Rear half of a tilting touchscreen's case; 3,000 a year, wiped with ethanol and bleach. Millimetres from the tilt axis: x along it, y up the screen, z rearward.
- Bezel: 194 x 123, corner radius 10, centre y 51, joint z −15.5; 2.2 screws from behind at x ±91, y 11/91, into posts that end at z −16.5.
- Display: electronics reach z −10.9 around y 48.5; M3 post ends at y 3, z −9.5.
- Two friction hinges, 0.4 N m each: 10 round, 8.5 across flats, 17 long, inserted from x ±61.5.
- Carriage: cheeks at x ±62; top 9 below the axis, falling 37.5° forward. Its slots, 16.6 wide at x ±25, run from 6.45 uphill to 5.46 downhill and must stop the screen 5° and 49° back from upright.
- Cable grommet: 12 square hole at y 48.5, 2.5 wall, 20 x 20 flat; reaches 7.5 inward; its cable is 7.5 thick.
- 30 N on the top edge, y 112.5, against either stop.

The case is thin at its edges but needs depth for the cable. A faceted hump therefore rises to a flat pad at z 9. The grommet ends at z 1.5, leaving 12 mm above the electronics. The 7.5 mm cable can't turn in that with its sheath on, so the sheath is stripped back to the grommet and the loose cores turn.

Along the axis runs a barrel of 8.5 mm radius, which clears the carriage's top and cheeks by 0.5 mm. The hinges press into bores 0.08 mm undersize. Flats carry their torque, and a 2.5 mm web supports each inner end. An M3 screw through the barrel's middle ties it to the display.

Two lugs, 16 mm wide and 3 mm thick, reach 11.5 mm from the axis into the carriage's slots. At the leaned-back stop they act only 8.7 mm from the axis. With the hinges' 800 N mm taken off, 30 N gives (30 x 112.5 − 800)/8.7/2 = 148 N on each.

I mould all this in PC-ABS with mostly 2.5 mm walls. Two side slides form the hinge bores.

The part in CadQuery (millimetres):

```python
"""Display back."""

import math
import cadquery as cq

WALL = 2.5
DRAFT = 1
SLOPE_ANGLE = 37.5
RELIEF_WINDOW = (12, 12, 1.5)
CHEEK_X = 62
TILT = 27
CASE_W = 194
CASE_H = 123
CASE_R = 10
CASE_Y = 51
CASE_BACK = -13
CASE_SEAM = CASE_BACK - WALL
CASE_SCREWS = [(x, CASE_Y + y) for x in (-91, 91) for y in (-40, 40)]
CASE_SEAT = CASE_BACK - 1.5
BARREL_R, BARREL_X, BARREL_SCREW_Y, BARREL_SEAT = 8.5, CHEEK_X - 0.5, 3, -7
HINGE_D, HINGE_FLATS, HINGE_L, HINGE_PRESS = 10, 8.5, 17, 0.08
PAD_Y, PAD_Z, SHOULDER_Z = 48.5, 9, 3.5
HUMP = [(86, -5.5, 107.5, CASE_BACK - 0.5, 1), (85, -4.5, 106.5, CASE_BACK + 0.8, 1), (65, 21, 82, -8, 4),
        (45, PAD_Y - 10, PAD_Y + 10, PAD_Z, 2)]  # sections: half width, lower y, upper y, z, corner radius
STOP_LUGS, STOP_LUG_W, STOP_LUG = (-25, 25), 16, (-6, -3, 11.5)  # the last: their flanks' y and their tip's z


def tan(degrees):
    return math.tan(math.radians(degrees))


def rectangle(size_x, size_y, radius=0):
    sketch = cq.Sketch().rect(size_x, size_y)
    return sketch.vertices().fillet(radius) if radius else sketch


def block(size_x, size_y, z0, z1, at=(0, 0), radius=0, taper=DRAFT):
    """A block of that size at z0, which narrows toward z1."""
    plane = cq.Plane((at[0], at[1], z0), (1, 0, 0), (0, 0, 1 if z1 > z0 else -1))
    return cq.Workplane(plane).placeSketch(rectangle(size_x, size_y, radius)).extrude(abs(z1 - z0), taper=taper)


def pin(d, z0, z1, at=(0, 0), taper=0):
    """A round of that size at z0, which narrows toward z1."""
    h = abs(z1 - z0)
    base = cq.Vector(at[0], at[1], z0)
    direction = cq.Vector(0, 0, 1 if z1 > z0 else -1)
    if taper:
        solid = cq.Solid.makeCone(d / 2, d / 2 - h * tan(taper), h, base, direction)
    else:
        solid = cq.Solid.makeCylinder(d / 2, h, base, direction)
    return cq.Workplane(obj=solid)


def cut_out(size, over=1):
    """An opening square to a wall, so that what snaps into it holds all round."""
    return block(*size[:2], over, -WALL - over, radius=size[2], taper=0)


def hump(inset):
    """The faceted rise of the display's back, with a shoulder on each side of the cable's pad."""
    sections = [
        rectangle(2 * x - inset * 0.6, y1 - y0 - inset * 0.6, radius).moved(
            cq.Location(cq.Vector(0, (y0 + y1) / 2, z - inset)))
        for x, y0, y1, z, radius in HUMP
    ]
    shoulder = (
        cq.Workplane("XZ", origin=(-inset * 0.3, 0, -inset))
        .polyline([(17, SHOULDER_Z), (CASE_W, SHOULDER_Z), (CASE_W, 2 * PAD_Z - SHOULDER_Z), (3, 2 * PAD_Z - SHOULDER_Z)])
        .close()
        .extrude(-CASE_H)
    )
    return cq.Workplane("XY").placeSketch(*sections).loft(ruled=True).cut(shoulder).cut(shoulder.mirror("YZ"))


def barrel(inset):
    r = BARREL_R - inset
    # a round whose tangents run down to the two sides of the foot
    left, right = (-r - 0.4, CASE_SEAM), (r + 4, CASE_SEAM + 0.1)
    a = math.atan2(left[1], left[0]) - math.acos(r / math.hypot(*left))
    b = math.atan2(right[1], right[0]) + math.acos(r / math.hypot(*right))
    return (
        cq.Workplane("YZ")
        .moveTo(*left)
        .lineTo(r * math.cos(a), r * math.sin(a))
        .threePointArc((0, r), (r * math.cos(b), r * math.sin(b)))
        .lineTo(*right)
        .lineTo(r + 4, CASE_SEAM)
        .close()
        .extrude(BARREL_X + 1, both=True)
        .intersect(block(2 * (BARREL_X - inset), 60, CASE_SEAM, 30, taper=0.6))
    )


def hinge_windows():
    return [block(9, 14.5, BARREL_R + 1, 0, (x * (BARREL_X - 8), 2.25), 0.5) for x in (-1, 1)]


def cartridge(more=0, tight=0):
    profile = cq.Sketch().circle((HINGE_D - tight) / 2).rect(2 * HINGE_D, HINGE_FLATS - tight, mode="i")
    return cq.Workplane("YZ", origin=(BARREL_X + more, 0, 0)).placeSketch(profile).extrude(-HINGE_L - more)


def hinge_seats():
    seat = cartridge(CASE_W, HINGE_PRESS).rotate((0, 0, 0), (1, 0, 0), -(SLOPE_ANGLE + 90 + TILT))
    return [seat, seat.mirror("YZ")]


def back_room():
    room = hump(WALL).union(barrel(WALL))
    room = room.union(block(CASE_W + 100, CASE_H + 100, CASE_SEAM, -60, (0, CASE_Y), taper=0))
    for side in (-1, 1):  # webs that hold the inner ends of the hinges
        room = room.cut(block(WALL, 4 * BARREL_R, BARREL_R, -9, (side * (BARREL_X - HINGE_L + 2.5), 0), taper=0.6))
    room = room.cut(pin(11.5, BARREL_R, BARREL_SEAT - WALL, (0, BARREL_SCREW_Y), 0.6))
    for at in CASE_SCREWS:
        room = room.cut(pin(7.2, CASE_SEAM, CASE_SEAT - 2, at))
    return room


back = block(CASE_W, CASE_H, CASE_SEAM, CASE_BACK, (0, CASE_Y), CASE_R, 3).faces(">Z").edges().fillet(1)
for at in CASE_SCREWS:
    back = back.union(pin(7.2, CASE_SEAM, CASE_SEAT - 2, at))
back = back.union(hump(0)).union(barrel(0)).cut(back_room())
back = back.cut(block(172, 2.2, CASE_BACK + 0.5, CASE_BACK - 0.8, (0, CASE_Y + 58.5), taper=5))
for x in (-74.5, 74.5):
    back = back.cut(block(23, 2.2, CASE_BACK + 0.5, CASE_BACK - 0.8, (x, CASE_Y - 58.5), taper=5))
for at in CASE_SCREWS:
    back = back.cut(pin(5, CASE_BACK, CASE_SEAT, at, DRAFT)).cut(pin(2.5, CASE_SEAT, CASE_SEAT - 2, at))
for x in (-44.5, 44.5):
    back = back.cut(pin(8, SHOULDER_Z, SHOULDER_Z - 0.3, (x, 60), 10))
back = back.cut(cut_out(RELIEF_WINDOW, 0).translate((0, PAD_Y, PAD_Z)))
for window in hinge_windows():
    back = back.cut(window)
low, high, tip = STOP_LUG
for x in STOP_LUGS:
    back = back.union(block(STOP_LUG_W, high - low, 5.5, tip, (x, (low + high) / 2), taper=0.6))
at = (0, BARREL_SCREW_Y)
back = back.cut(pin(7.5, BARREL_R, BARREL_SEAT, at, DRAFT)).cut(pin(3.4, BARREL_SEAT, BARREL_SEAT - WALL, at))
for seat in hinge_seats():
    back = back.cut(seat)

result = back
```
